Operators swap a glue syringe several times a shift, and the fine needle must end up in the same place each time. This part steadies it. Datum: the needle's tip, z up along the needle, y to the front, in mm.

- Needle 0.7 across. Its plastic hub tapers from 3 across at z 11.9 to 5 at z 23.4, and the barrel is 11.5 across from z 30.
- The syringe's holder has a flat front face at y 10.5, down to z 38.4, with M3 threads at z 49.4 and 59.4.
- The hub should seat on this part, and its height should adjust by 3 either way.
- The operator looks from the front and wants to see the hub.
- Clamps stand under it, so stay 5 above the tip.
- Hand pressure only, sticky UV glue around. 30 a year.

A 60° funnel does two jobs: it leads the needle in, and it seats the hub. Its mouth is 3.6 mm, so the hub's 3 mm end sits 0.5 mm down in it. Below the cone follows a 1 mm hole, 0.15 mm clear of the needle all round.

The funnel is in a 4 mm thick toe, 8.4 mm above the tip, which stays above the 5 mm limit even when set 3 mm lower. A 10 mm wide leg slants forward from the toe, away from the widening hub and barrel, up to a 5 mm plate on the holder's face. The plate's slot has centres 16 mm apart for screws 10 mm apart, which gives the 3 mm either way. A recess along it hides the heads.

A window 4 mm wide through the leg shows the hub. I mill the whole guide from 6061; at this size, one solid piece keeps funnel and plate in line without any joint.

The part in build123d (millimetres):

```python
"""Needle guide. The needle's tip lies at (0, -62.5, 229.6) here; z points up, and y to the back."""

import math
from collections import namedtuple
from types import SimpleNamespace as Sizes
from build123d import *

CLEARANCE = {2: 2.4, 2.5: 2.9, 3: 3.4, 4: 4.5, 5: 5.5, 6: 6.6}
RECESS = {2: 4.3, 2.5: 5, 3: 6, 4: 8, 5: 9.5, 6: 11}
SUNK = {2: 2.2, 2.5: 2.7, 3: 3.2, 4: 4.5, 5: 5.5, 6: 6.5}  # depth of a recess that just hides the head
WORK = Vector(-45, -62.5, 183)
SYRINGE_HOLDER = Sizes(half=8, front=-73, z=(268, 299), back=5, ear=310, ear_half=13, screws=(305,), screw_x=9.5, guide_screws=(279, 289),
                       clamp=273, boss=8, boss_long=4, spare=((-56, 272), (-69.5, 279.5), (-56, 287), (-69.5, 294.5)))
NEEDLE_GUIDE = Sizes(half=7.5, thick=5, z=(267, 299), slot=(276, 292), leg=5, knee=254, toe=(238, 242), toe_end=-59, window=4, hole=1, mouth=3.6)
FUNNEL = 60  # it leads the needle in, and seats its hub
UP, DOWN, RIGHT, LEFT, BACK, FRONT = (Vector(v) for v in ((0, 0, 1), (0, 0, -1), (1, 0, 0), (-1, 0, 0), (0, 1, 0), (0, -1, 0)))
CUT = Mode.SUBTRACT
STANDING = (Align.CENTER, Align.CENTER, Align.MIN)
Bore = namedtuple("Bore", "kind at way d depth through pitch")
BORES = []  # every hole that has been drawn, for the drilling programs


def span(width, middle=0):
    return middle - width / 2, middle + width / 2


def facing(at, way):
    return Plane(Vector(at), z_dir=way).location


def block(x, y, z, mode=Mode.ADD):
    with Locations((sum(x) / 2, sum(y) / 2, sum(z) / 2)):
        Box(abs(x[1] - x[0]), abs(y[1] - y[0]), abs(z[1] - z[0]), mode=mode)


def prism(axis, points, reach, mode=Mode.ADD):
    """An outline extruded along an axis. Its points are (y, z) along X, (x, z) along Y, (x, y) along Z."""
    plane, way = {"X": (Plane.YZ.offset(reach[0]), RIGHT), "Y": (Plane.XZ.offset(-reach[0]), BACK), "Z": (Plane.XY.offset(reach[0]), UP)}[axis]
    with BuildSketch(plane) as outline:
        Polygon(*points, align=None)
    extrude(outline.sketch, reach[1] - reach[0], dir=way, mode=mode)


def slots(points, way, along, long, wide, deep):
    for p in points:
        with BuildSketch(Plane(Vector(p), x_dir=along, z_dir=way)) as outline:
            SlotCenterToCenter(long, wide)
        extrude(outline.sketch, deep, mode=CUT)


def take_out(bores):
    """Cuts a pattern of like holes. A blind thread is drilled 1.6 pitches deeper than it is tapped."""
    kind, _, way, d, depth, through, pitch = bores[0]
    with Locations(*[facing(bore.at, way) for bore in bores]):
        if kind in ("sink", "funnel"):
            Cone(d / 2, d / 2 - depth * (tan(FUNNEL / 2) if kind == "funnel" else 1), depth, align=STANDING, mode=CUT)
        else:
            Cylinder(d / 2, depth, align=STANDING, mode=CUT)
        if kind == "tap" and not through:
            Cylinder((d - pitch) / 2, depth + 1.6 * pitch, align=STANDING, mode=CUT)


def hole(kind, points, way, d, depth, through=False, pitch=0):
    bores = [Bore(kind, Vector(p), way, d, depth, through, pitch) for p in points]
    BORES.extend(bores)
    take_out(bores)


def drill(points, way, d, depth, through=True):
    hole("drill", points, way, d, depth, through)


def tan(angle):
    return math.tan(math.radians(angle))


GUIDE_BACK = SYRINGE_HOLDER.front

n, front = NEEDLE_GUIDE, GUIDE_BACK - NEEDLE_GUIDE.thick
with BuildPart() as guide:
    block(span(2 * n.half), (front, GUIDE_BACK), n.z)
    prism("X", [(front, n.z[0]), (front, n.knee), (WORK.Y - n.thick, n.toe[0]), (n.toe_end, n.toe[0]), (n.toe_end, n.toe[1]), (WORK.Y - n.thick + 2.5, n.toe[1]),
                (GUIDE_BACK, n.knee + 0.5), (GUIDE_BACK, n.z[0])], span(2 * n.leg))
    slots([(0, front, sum(n.slot) / 2)], BACK, UP, n.slot[1] - n.slot[0], CLEARANCE[3], n.thick)
    slots([(0, front, sum(n.slot) / 2)], BACK, UP, n.slot[1] - n.slot[0], RECESS[3], SUNK[3])
    slots([(0, front, (n.z[0] + n.toe[1]) / 2 + 1)], BACK, UP, n.z[0] - n.toe[1] - 2 * n.window, n.window, WORK.Y - front - 3)
    drill([(0, WORK.Y, n.toe[0])], UP, n.hole, n.toe[1] - n.toe[0])
    hole("funnel", [(0, WORK.Y, n.toe[1])], DOWN, n.mouth, (n.mouth - n.hole) / 2 / tan(FUNNEL / 2))

result = guide.part
```
